Between a robot arm's last joint and its tool flange sits a sleeve that also houses a small circuit board. From the joint's seat, the output face is at 19 mm, with eight M3 threads on a 34 mm circle, a 23 mm hub and, at 17 mm radius, a slip hole for a 3 mm dowel that is pressed into the sleeve. The joint's fixed flange ends at 7 mm, its screw heads, out to 69.5 mm diameter, at 10 mm, and its fixed body, 54 mm across, at 18 mm; the sleeve turns past all three. The flange is 80 mm across and sits at 50 mm on four M3 screws on a 72 mm circle, with a 64 mm spigot 2 mm long. The board is 62 mm across, on three M2.5 posts, and needs 20 mm of height with its leads. A plug and a push button, both M8 x 1, enter from opposite sides. Loads reach 45 N·m in bending and 28 N·m in twist. We need 100 a year.

A cup with a floor answers all of it: the floor bolts to the joint, the rim carries the flange and the board lives between them. It is turned from 6061-T6 bar, drilled in a jig and anodised.

The floor is 6 mm thick. Under 45 N·m, its most loaded screw sees 2 × 45 / (8 × 0.017) = 660 N.

Above the floor the bore is 64 mm, which centres the flange and gives the board 1 mm all round. The 8 mm wall has room for the M3 threads on their 72 mm circle. The M8 ports stand at 39 mm, between floor and flange.

Below the floor, a skirt reaches down to 7.8 mm and hides the joint's screws, with 0.8 mm left to the fixed flange. Inside, it is opened to 72 mm, so the heads pass freely. Above them it is 56 mm wide, which leaves 1 mm all round the joint's fixed body.

The part in build123d (millimetres):

```python
"""Wrist sleeve."""

import math
from types import SimpleNamespace as Sizes
from build123d import *

FLANGE_Z = 59  # J7 seat to the tool face
SMALL = Sizes(name="small", journal=15, bearing="6802", race=24, race_w=5, race_split=17.9, coil_room=4.5, shaft_bore=11.5, tube=10, tail_bearing="6700", tail_race=15, tail_w=4, brake=36, brake_l=12,
              post=2.5, post_pcd=45, post_l=18, post_af=4.5, board=53, pad_r=18, loop=7.5, track=20, encoder=31, lead=1.4, lead_way=6, lead_r=20, grams=(70, 12, 9, 4, 2))
J14 = Sizes(size=14, ring=82, od=74, ft=7, pcd=64, n=8, m=3, body=54, depth=26, out_z=19, length=52.5, bore=14, shaft=18, out_d=45, out_pcd=34, out_n=8, out_m=3, in_d=27, in_pcd=20.5,
            motor=40, stack=14, coil=3.6, gap_d=25.5, rotor_bore=18, rim=1.5, motor_nm=0.17, brake="light", brake_nm=0.2, rear=SMALL, rated=7.8, peak=28, unit_nm=7.8, grams=(483, 142, 74, 52, 30, 34))
RUN_GAP = 0.8  # between the joint's fixed flange and the sleeve that turns past it
PRESS = 0.02
ROTOR_FLANGE = 3.5
ROTOR_TAIL = 5
ENCODER_HUB = 7.5
SHIELD_T = 5
BRAKE_EAR = 2
DOWEL = 3
SEAM_GROOVE = 0.8
SLEEVE_WEB = 6
SLEEVE_D, SLEEVE_BORE, SLEEVE_PCD, FLANGE_T, SLEEVE_PORT_Z, SLEEVE_SEAM = 80, 64, 72, 9, 39, 22
CONVERTER_SCREWS = [(-16, 19), (16, 19), (0, -25)]
METRIC = {2: (0.4, 2.4, 3.8, 1.5), 2.5: (0.45, 2.9, 4.5, 2), 3: (0.5, 3.4, 5.5, 2.5), 4: (0.7, 4.5, 7, 3), 6: (1, 6.6, 10, 5), 8: (1.25, 9, 13, 6), 10: (1.5, 11, 16, 8), 12: (1.75, 13.5, 18, 10)}
DOWN = (Align.CENTER, Align.CENTER, Align.MAX)


def polar(radius, angle, z=0):
    return Vector(radius * math.cos(math.radians(angle)), radius * math.sin(math.radians(angle)), z)


def circle_of(pcd, count, z=0, start=0):
    return [polar(pcd / 2, start + 360 * k / count, z) for k in range(count)]


def chamfered(*points):
    """A turned outline from corners (diameter, z) or (diameter, z, chamfer), as (radius, z)."""
    outline, plain = [], [Vector(p[0] / 2, p[1]) for p in points]
    for k, (point, at) in enumerate(zip(points, plain)):
        outline += [at + (plain[i % len(plain)] - at).normalized() * point[2] for i in (k - 1, k + 1)] if len(point) > 2 else [at]
    return [(round(p.X, 4), round(p.Y, 4)) for p in outline]


def section(outline):
    with BuildSketch(Plane.XZ) as half:
        Polygon(*outline, align=None)
    return half.sketch


def ring_section(bore, outside, low, high):
    return section([(bore / 2, low), (outside / 2, low), (outside / 2, high), (bore / 2, high)])


def tap_drill(m):
    return round(m - METRIC[m][0] + 0.001, 2 if m < 8 else 1)


def thread_depth(m):
    return {2.5: 6, 3: 8, 4: 9, 6: 12, 8: 18, 12: 24}[m]


def drill_depth(m):
    return thread_depth(m) + math.ceil(4 * METRIC[m][0]) / 2


def tapped(m):
    """A blind tapped hole at each place."""
    CounterBoreHole(tap_drill(m) / 2, m / 2, thread_depth(m), drill_depth(m))


def clear(m):
    return METRIC[m][1]


def bored(diameter, depth):
    Cylinder(diameter / 2, depth, align=DOWN, mode=Mode.SUBTRACT)


def stations(j):
    """Where things lie along a drive, and its derived diameters."""
    input_end = j.out_z + 1 - j.length
    rotor_top = input_end - ROTOR_FLANGE - 3
    rotor_end = rotor_top - j.stack - 2.5
    shield = rotor_end - j.rear.coil_room
    brake = shield - SHIELD_T
    encoder = brake - j.rear.brake_l - 0.5
    return Sizes(input_end=input_end, stack=rotor_top - 0.5, rotor_top=rotor_top, rotor_end=rotor_end, bearing=rotor_end - 1 - j.rear.race_w, shield=shield, brake=brake,
                 encoder=encoder, tail=encoder + ENCODER_HUB - ROTOR_TAIL, board=brake - BRAKE_EAR - j.rear.post_l, tie_pcd=(j.motor + j.body) / 2, hub=j.shaft + 5,
                 lead_r=min(j.rear.lead_r, j.motor / 2 - j.rim - 0.5), dowel=polar(j.out_pcd / 2, 0),
                 head_room=math.ceil(j.pcd + METRIC[j.m][2] + 2), head_z=j.ft + j.m + 1, throat=math.ceil(j.out_pcd + METRIC[j.out_m][2] + 3))


def output_bolts(j, z):
    """Set half a pitch round, so that the dowel lies midway between two screws."""
    return circle_of(j.out_pcd, j.out_n, z, 180 / j.out_n)


def wrist_sleeve_outline():
    j, s, top = J14, stations(J14), FLANGE_Z - FLANGE_T
    return chamfered((s.head_room, j.ft + RUN_GAP, 0.3), (SLEEVE_D, j.ft + RUN_GAP, 0.5), (SLEEVE_D, top, 0.5), (SLEEVE_BORE, top, 0.5), (SLEEVE_BORE, j.out_z + SLEEVE_WEB),
                     (s.hub, j.out_z + SLEEVE_WEB), (s.hub, j.out_z, 0.4), (j.body + 2, j.out_z), (j.body + 2, s.head_z), (s.head_room, s.head_z))


def sleeve_port(angle):
    return Rot(0, 0, angle) * Pos(SLEEVE_D / 2, 0, SLEEVE_PORT_Z) * Rot(0, 90, 0)


with BuildPart() as sleeve:
    revolve(section(wrist_sleeve_outline()), Axis.Z)
    revolve(ring_section(SLEEVE_D - SEAM_GROOVE, SLEEVE_D, SLEEVE_SEAM, SLEEVE_SEAM + SEAM_GROOVE), Axis.Z, mode=Mode.SUBTRACT)
    with Locations((0, 0, J14.out_z + SLEEVE_WEB)):
        with Locations(*output_bolts(J14, 0)):
            bored(clear(J14.out_m), SLEEVE_WEB)
        with Locations(stations(J14).dowel):
            bored(DOWEL - PRESS, SLEEVE_WEB)
        with Locations(*CONVERTER_SCREWS):
            bored(2.5, SLEEVE_WEB)
    with Locations(*circle_of(SLEEVE_PCD, 4, FLANGE_Z - FLANGE_T, 22.5)):
        tapped(3)
    with Locations(sleeve_port(0), sleeve_port(180)):  # tool plug and guiding button
        Hole(4, 10)

result = sleeve.part
```
